- Pulls a valve's gland flange down, and swings outwards for repacking without coming off.
- Datum: the hinge pin's axis.
- Pin: 10 mm, held in two lugs. The slot between them is 17 mm wide at its floor, which lies 13 mm from the datum.
- Gland flange: ear 16 mm thick with a 13.5 mm hole, its underside 31 mm above the datum. It starts about 4 mm higher on fresh packing and may settle 9 mm lower as that wears.
- On top: a 2 mm washer and an M12 nut 12.3 mm high.
- Tension: 8 kN, and twice that if overtightened.
- Outdoors, on a valve for steam up to 425 °C.
- Two per valve, 3,000 a year.

At 3,000 a year a forging suits an eye on a shank: the steel flows round the eye, and little is left to cut. I use 42CrMo4, hardened and tempered. Tension on the M12 thread's stress area is 8 kN / 84 mm² = 95 MPa.

The eye is a 22 mm ball with flats 15 mm apart. It draws from the dies, leaves 1 mm a side in the slot and clears its floor by 2 mm as it swings. With a 10.2 mm hole, about 150 mm² is left beside the pin, or 54 MPa.

The bolt is 65 mm long from the pin's axis. Flange, washer and nut reach 61.3 mm, and fresh packing uses the rest. Thread starts at 28 mm, well below the 40 mm where the nut ends up after 9 mm of wear. A 14 mm neck joins eye and shank.

The model, in OpenSCAD:

```openscad
// Eyebolt.

$fn = 96;

EDGE = 1;
PIN_HOLE_D = 10.2;
EYEBOLT_D = 12;
EYEBOLT_L = 65;
EYE_D = 22;
EYE_T = 15;
EYE_NECK_D = 14;
EYE_NECK_L = 13;

r = EYEBOLT_D / 2;

// A solid about z from its half section, [radius, height].
module turned(points) {
    rotate_extrude() polygon(points);
}

module eye() {
    intersection() {
        sphere(d = EYE_D);
        cube([2 * EYE_D, EYE_T, 2 * EYE_D], center = true);
    }
}

module shank() {
    turned([
        [0, 0],
        [EYE_NECK_D / 2, 0],
        [EYE_NECK_D / 2, EYE_NECK_L],
        [r, EYE_NECK_L + 2],
        [r, EYEBOLT_L - EDGE],
        [r - EDGE, EYEBOLT_L],
        [0, EYEBOLT_L]
    ]);
}

module pin_hole() {
    rotate([90, 0, 0])
        cylinder(h = EYE_D, d = PIN_HOLE_D, center = true);
}

difference() {
    union() {
        eye();
        shank();
    }
    pin_hole();
}
```
